- Function: close the belly opening under a survey drone's cruise motor controller, and bring the controller out with it for service.
- Datum: x aft from the nose, y right, z up from the ground.
- Opening: x 878 to 1002 in a 1.2 mm formed skin, whose length varies a little; its side edges rise from z 167.5 at the front to 182.5 at the rear. The belly's outside lies at z 158 at x 900 and z 170 at x 1000, curving up to both sides.
- Threads: M3 inserts facing down at (888, ±18) and (992, ±18), each 5 mm above the skin's outer face.
- Controller: 72 x 38 x 18 mm, 74 g, flat underside at z 173, centred at x 940, y 0. Its case has no screw holes.
- Load: about 2 N from the controller in a 3 g landing, besides light air loads.
- Outside face: in the airstream, sun and dust.
- Per year: 100.

A flat controller has to sit on a curved cover. Two rails, each 72 mm long and 7 mm wide, rise about 14 mm at the front and 5 mm at the rear from the shell to a level top at z 173. The controller is stuck to them and drops out with the hatch.

The cover is a 1.2 mm shell that laps over the hull instead of lying flush, so the opening needs no recessed ledge. It overlaps the skin by 3.6 mm at front and rear and stands 0.3 mm off it.

Four M3 screws go into the inserts through 11 mm bosses, with their heads sunk in 6.2 mm counterbores. The front holes are round and locate the hatch. The rear ones are slots 2 mm longer than their width, which take up the formed skin's variation.

Sintered PA12 gives rails, bosses and curved shell in one piece without a tool. It is printed standing on its length, filled and painted.

The model, in CadQuery:

```python
"""Cruise hatch. Carries the cruise controller on two rails, so that it drops out with the cover."""

import math
import cadquery as cq

HULL_WALL = 1.2
GAP = 0.4
DRAFT = math.tan(math.radians(1.5))  # of the hull's halves, which part on the centre plane
HULL = ((0, 9, 213, 231, 2), (15, 22, 202, 251, 2), (50, 45, 182, 281, 2.1), (110, 69, 156, 310, 2.2), (200, 92, 132, 338, 2.4), (320, 106, 120, 355, 2.5), (450, 108, 119, 357, 2.55),
        (600, 100, 125, 346, 2.65), (750, 85, 138, 321, 2.7), (900, 66, 158, 296, 2.7), (1000, 55, 170, 292, 2.7), (1100, 48, 181, 302, 2.7), (1200, 44, 190, 311, 2.8), (1280, 40, 198, 306, 2.6), (1355, 35, 205, 275, 2))
CRUISE_HATCH, CRUISE_HATCH_SCREWS = ((874, 171), (874, 120), (1006, 120), (1006, 187)), tuple((x, y) for x in (888, 992) for y in (-18, 18))
HATCH_CORNER, HATCH_SLOT, LAP = 14.5, 2, HULL_WALL + 0.3  # the hatch laps the skin, and its rear screws stand in slots
BOSS, CLEAR, HEAD = 11, 3.4, 6.2  # diameters at each screw
CRUISE_CONTROLLER, CRUISE_SEAT = (72, 38, 18), (940, 173)  # its size; x and z of its seat on the cruise hatch


def row_at(rows, x):
    """The sizes at x, on curves that pass through the rows and never overshoot them."""
    run = lambda v: math.sqrt(v - rows[0][0] + 3)
    steps = [run(b[0]) - run(a[0]) for a, b in zip(rows, rows[1:])]
    rates = [[(v - u) / h for u, v in zip(a[1:], b[1:])] for a, b, h in zip(rows, rows[1:], steps)]
    slopes = [rates[0], *([2 * p * q / (p + q) if p * q > 0 else 0 for p, q in zip(a, b)] for a, b in zip(rates, rates[1:])), rates[-1]]
    k = min(max(sum(r[0] <= x for r in rows) - 1, 0), len(steps) - 1)
    h, t = steps[k], (run(x) - run(rows[k][0])) / steps[k]
    return [(1 + 2 * t) * (1 - t) ** 2 * a + t * (1 - t) ** 2 * h * p + t * t * (3 - 2 * t) * b + t * t * (t - 1) * h * q for a, b, p, q in zip(rows[k][1:], rows[k + 1][1:], slopes[k], slopes[k + 1])]


def sizes_at(x, inset=0):
    """Half width, underside, top, fullness and widest line of the section at x, inset from its outside."""
    here, ahead = row_at(HULL, x), row_at(HULL, x + 1)
    half, low, high = (here[i] + way * inset * math.hypot(1, ahead[i] - here[i]) for i, way in enumerate((-1, 1, -1)))
    squarer = inset / (half + (high - low) / 2) * 2 * (1 - 2 ** (1 / here[3] - 0.5)) / math.log(2)  # keeps a formed wall even round the corners
    return half, low, high, 1 / (1 / here[3] - squarer), (low + high) / 2


def girth(x, inset=0, count=24):
    """Points round the section at x, from the right side over the top and back to the first."""
    (half, low, high, n, mid), points = sizes_at(x, inset), []
    for k in range(count + 1):
        c, s = math.cos(2 * math.pi * k / count), math.sin(2 * math.pi * k / count)
        r = (abs(c) ** n + abs(s) ** n) ** (-1 / n)
        lean = DRAFT * half * r * abs(c)
        points.append(cq.Vector(x, half * r * c, mid + ((high - mid if s > 0 else mid - low) - lean) * r * s))
    return points


def section(x, inset=0):
    points = girth(x, inset)
    return cq.Wire.assembleEdges([
        cq.Edge.makeSpline(p, tangents=[cq.Vector(0, 0, p[1].z - p[0].z), cq.Vector(0, 0, p[-1].z - p[-2].z)], parameters=list(range(13)), scale=False)
        for p in (points[:13], points[12:])
    ])


def stations(x0, x1, count=7):
    """The sections crowd toward the nose."""
    a, b = (math.sqrt(x - HULL[0][0] + 3) for x in (x0, x1))
    return [(a + (b - a) * k / count) ** 2 - 3 + HULL[0][0] for k in range(count + 1)]


def body(x0, x1, inset=0):
    """The fuselage from x0 to x1, inset from its outside."""
    return cq.Workplane(obj=cq.Solid.makeLoft([section(x, inset) for x in stations(x0, x1)]))


def hull_z(x, y, side):
    half, low, high, n, mid = sizes_at(x)
    return mid + side * (high - mid - DRAFT * abs(y)) * (1 - abs(y / half) ** n) ** (1 / n)


x0, x1 = CRUISE_HATCH[0][0] - 14, CRUISE_HATCH[2][0] + 14
places = [cq.Workplane("XY", origin=(x, y, hull_z(x, y, -1) + 5)) for x, y in CRUISE_HATCH_SCREWS]

# the rails that carry the controller
x, z = CRUISE_SEAT
lugs = cq.Workplane("XY", origin=(x, 0, 140)).rarray(1, 27, 1, 2).rect(CRUISE_CONTROLLER[0], 7).extrude(z - 140)

# the room inside the skin, less the bosses and the rails
room = body(x0, x1, HULL_WALL - LAP)
for place in places:
    room = room.cut(place.circle(BOSS / 2).extrude(-20))
room = room.cut(lugs)

outline = (
    cq.Workplane("XZ")
    .polyline(CRUISE_HATCH)
    .close()
    .offset2D(-GAP, "intersection")
    .extrude(130, both=True)
    .edges("|Y")
    .fillet(HATCH_CORNER - GAP)
)
lid = outline.intersect(body(x0, x1, -LAP)).cut(room)

# screw holes with recessed heads, round in front and slotted behind
for place in places[:2]:
    lid = lid.cut(place.workplane(offset=1).circle(CLEAR / 2).extrude(-3))
    lid = lid.cut(place.workplane(offset=-1.5).circle(HEAD / 2).extrude(-18.5))
for place in places[2:]:
    lid = lid.cut(place.workplane(offset=1).slot2D(CLEAR + HATCH_SLOT, CLEAR).extrude(-3))
    lid = lid.cut(place.workplane(offset=-1.5).slot2D(HEAD + HATCH_SLOT, HEAD).extrude(-18.5))

result = lid
```
